- The large wheel of a spur pair that drives the hollow input of a robot's turning reducer; cables pass through its middle.
- Mates with a hardened pinion: module 2.5, 18 teeth, 20° pressure angle, centre distance 167.5 mm. Ratio about 6.4:1.
- Sits on the reducer's input: flat face at z 0, spigot 124 mm across and 8 mm high, eight M8 threads on a 150 mm circle.
- The pinion's teeth span z -1 to 23.
- Room: radius 190 mm; a casting lies over part of the teeth at z 26.
- Torque 97 N m rated, 290 N m at peak, both ways, at up to 445 rpm.
- Oil bath. Long life wanted; 200 a year.

The centre distance fixes the count: 2 × 167.5 / 2.5 − 18 = 116 teeth, a ratio of 6.44:1. The tip circle is 295 mm across.

At peak the teeth carry 290 / 0.145 = 2,000 N. That is little in bending, but the same flanks meet in both directions for years, so their surface decides. I turn the blank from 16MnCr5, hob it, case-harden it and grind the bore, which puts the teeth back on centre after hardening.

The teeth are 22 mm wide, so the pinion overlaps them by 1 mm at each side. They end 4 mm under the casting. Inside the rim the wheel is only a 10 mm web. That saves weight, and lets the M8 heads, 8 mm high, lie 4 mm below the top face. The bore fits the spigot and keeps the cables' way open. Each tooth is 0.12 mm thinner than half the pitch, for backlash.

The model, in FreeCAD:

```python
"""Centre gear. Its seat on the reducer's input, z 0 in the brief, lies at z 352 here; z points the same way."""

import math
import FreeCAD as App
import Part
from FreeCAD import Vector

CLEAR = {3: 3.4, 4: 4.5, 5: 5.5, 6: 6.6, 8: 9, 10: 11, 12: 13.5, 16: 17.5, 20: 22}
Z = Vector(0, 0, 1)


def polar(radius, angle, z=0):
    return Vector(radius * math.cos(math.radians(angle)), radius * math.sin(math.radians(angle)), z)


def ring(radius, count, start=0, z=0):
    return [polar(radius, start + 360 * k / count, z) for k in range(count)]


MODULE = 2.5
GEAR_TEETH = 116
BACKLASH = 0.12
GEAR_Z, GEAR_W, GEAR_WEB, GEAR_BORE_R = 352, 22, 10, 62


def involute(teeth, radius):
    """Half the angle that a tooth spans at a radius."""
    pitch_r, angle = MODULE * teeth / 2, math.radians(20)
    roll = math.acos(min(1, pitch_r * math.cos(angle) / radius))
    return (math.pi * MODULE / 2 - BACKLASH) / (2 * pitch_r) + math.tan(angle) - angle - math.tan(roll) + roll


def flank(teeth, count=5):
    """Radius and half angle along a flank, from root to tip."""
    root, tip = MODULE * (teeth / 2 - 1.25), MODULE * (teeth / 2 + 1)
    radii = [root + (tip - root) * k / (count - 1) for k in range(count)]
    return [(r, math.degrees(involute(teeth, r))) for r in radii]


def spline(points):
    curve = Part.BSplineCurve()
    curve.interpolate(points)
    return curve.toShape()


def gear_outline(teeth, z):
    edges, side, step = [], flank(teeth, 7), 360 / teeth
    (root, wide), (tip, narrow) = side[0], side[-1]
    for at in (k * step for k in range(teeth)):
        edges += [spline([polar(r, at - a, z) for r, a in side]),
                  Part.Arc(polar(tip, at - narrow, z), polar(tip, at, z), polar(tip, at + narrow, z)).toShape(),
                  spline([polar(r, at + a, z) for r, a in side[::-1]]),
                  Part.Arc(polar(root, at + wide, z), polar(root, at + step / 2, z), polar(root, at + step - wide, z)).toShape()]
    return Part.Face(Part.Wire(edges))


EASE = 0.5
GEAR_SCREWS = ring(75, 8, 22.5, GEAR_Z)

gear = gear_outline(GEAR_TEETH, GEAR_Z).extrude(Z * GEAR_W)
gear = gear.cut(Part.makeCone(118, 124, GEAR_W - GEAR_WEB, Vector(0, 0, GEAR_Z + GEAR_WEB)))
gear = gear.cut(Part.makeCylinder(GEAR_BORE_R, GEAR_WEB, Vector(0, 0, GEAR_Z)))
bore_edges = [e for e in gear.Edges if isinstance(e.Curve, Part.Circle) and abs(e.Curve.Radius - GEAR_BORE_R) < 1e-6]
gear = gear.makeChamfer(EASE, bore_edges)
gear = gear.cut([Part.makeCylinder(CLEAR[8] / 2, GEAR_WEB, place) for place in GEAR_SCREWS])

result = gear
Part.show(result)
```
